- Presses a rubber pad on a rail to park a small shuttle; a solenoid or a finger lifts it.
- Datum: the pivot, a 3 mm pin between two ribs 1.8 mm apart. All other points lie forward of it.
- Pad: bonded on, centred 10 mm forward; the rail's top is 6 mm below the pivot. Pad force up to 22 N. The rail runs parallel to the pivot pin, so friction pushes the pad sideways; above the pad the ribs reach 13 mm forward and down to the pivot's level.
- Solenoid plunger: 43 mm forward, forked, with a 1.5 mm cross pin level with the pivot. It moves straight up by 5.3 mm.
- Spring: 7.6 mm across, round the plunger, pushing down from above with 3.8 to 6.2 N; its end is 2.5 mm above the pivot's level.
- Off the rail, the lever must come to rest on a flat 5 mm below the pivot's level, 35 to 40 mm forward.
- Finger: reaches it only beyond 55 mm forward.
- 6,000 a year, indoors.

Every force but the pad's friction lies in one plane, and the ribs leave 1.8 mm, so a flat blank of 1.2 mm DC01 does the job. Stood on edge it is stiff: 5.2 N at the plunger bends it with 5.2 x 13 = 68 N mm at 30 mm forward, where it is only 4 mm deep, which is 21 MPa. Friction bends the pad's tab the weak way. Taken as high as the pad force, and with a new pad's face 5.2 mm below the tab's root, it gives 22 x 5.2 = 114 N mm on a section 4.6 mm wide and 1.2 mm thick, which is 104 MPa; above the tab the ribs take the push. DC01 can be counted on for 140 MPa before it yields, so mild steel is enough, zinc-plated against rust.

A tab 4.6 mm wide reaches down to 4.5 mm below the pivot's level and into the pad, so the bond has both faces of the tab to hold on. At the plunger the hole is a slot with 0.8 mm of extra length, because the lever's point swings on an arc while the plunger goes straight.

A small foot at 36 to 38.5 mm forward stops the lever when there is no rail under the pad. The front end runs out to 64 mm and widens to 7.5 mm for the finger. There, 6.2 x 43/61 = 4.4 N holds the brake fully lifted. Tumbling takes the burr off that edge.

The part in build123d (millimetres):

```python
"""Brake lever. The origin is the pivot; x points backward and y down.
Forward from the pivot: the tab for the pad, the foot that stops the lever off the rail, the plunger's eye and the thumb end."""

from math import atan2, degrees, hypot
from build123d import *

PIVOT_HOLE_D = 3.25
LEVER_AT = (124, 144.5)
LEVER_T = 1.2
PAD_ARM = 10
PAD_TAB = (4.6, 4.5)
SOLENOID_X = 81
PLUNGER_D = 6
LINK_PIN = (1.5, PLUNGER_D)
LEVER_EDGE = 2.5
LEVER_OUTLINE = [(4, -4, 2), (4, 4, 2), (-4, 4, 2), (-5, 1.5, 0.6), *((side * PAD_TAB[0] / 2 - PAD_ARM, y, 0.6) for side, y in ((1, 1.5), (1, PAD_TAB[1]), (-1, PAD_TAB[1]), (-1, 1.5))),
                 (-35, 1.5, 0.6), (-36, 5, 0.6), (-38.5, 5, 0.6), (-39.5, 2.5, 0.6), (-56, 2.5, 1), (-58, 5, 1), (-64, 5, 2), (-64, -LEVER_EDGE, 2), (-30, -LEVER_EDGE, 5),
                 (-16, -7, 5), (-6, -7, 3)]  # about the pivot: x, y, corner radius


def discs(d, *centres):
    with BuildSketch() as sketch:
        with Locations(*(centres or [(0, 0)])):
            Circle(d / 2)
    return sketch.sketch


def outline(points):
    """A polygon; a third number rounds that corner."""
    corners = [p[:2] for p in points]
    if sum(a[0] * b[1] - b[0] * a[1] for a, b in zip(corners, corners[1:] + corners[:1])) < 0:
        corners.reverse()
    with BuildSketch() as sketch:
        Polygon(*corners, align=None)
        for u, v, radius in (p for p in points if len(p) == 3):
            fillet(sketch.vertices().sort_by_distance((u, v, 0))[0], radius)
    return sketch.sketch


def slot(a, b, width):
    with BuildSketch() as sketch:
        with Locations(((a[0] + b[0]) / 2, (a[1] + b[1]) / 2)):
            SlotCenterToCenter(hypot(b[0] - a[0], b[1] - a[1]), width, rotation=degrees(atan2(b[1] - a[1], b[0] - a[0])))
    return sketch.sketch


def prism(sketch, axis, start, end, angle=0):
    """The sketch drawn out along x (it lies in y, z), y (in x, z) or z (in x, y); it narrows from start to end by the draft angle."""
    plane = {"x": Plane.YZ.offset(start), "y": Plane.XZ.offset(-start), "z": Plane.XY.offset(start)}[axis]
    way = Vector(*(float(axis == a) for a in "xyz")) * (1 if end > start else -1)
    with BuildPart() as feature:
        extrude(plane * sketch, amount=abs(end - start), dir=way)
    if not angle:
        return feature.part
    sides = lambda solid: [f for f in solid.faces() if abs(f.normal_at().dot(way)) < 0.5]
    return Compound([s.draft(sides(s), Plane(plane.origin, z_dir=way), angle) for s in feature.solids()])


def raise_(sketch, axis, start, end, angle=0):
    add(prism(sketch, axis, start, end, angle))


def sink(sketch, axis, start, end, angle=0):
    add(prism(sketch, axis, start, end, angle), mode=Mode.SUBTRACT)


def link_slot():
    x = SOLENOID_X - LEVER_AT[0]
    return (x - 0.4, 0), (x + 0.4, 0), LINK_PIN[0] + 0.3


with BuildPart() as lever:
    raise_(outline(LEVER_OUTLINE), "z", 0, LEVER_T)
    sink(discs(PIVOT_HOLE_D, (0, 0)), "z", 0, LEVER_T)
    sink(slot(*link_slot()), "z", 0, LEVER_T)

result = lever.part
```
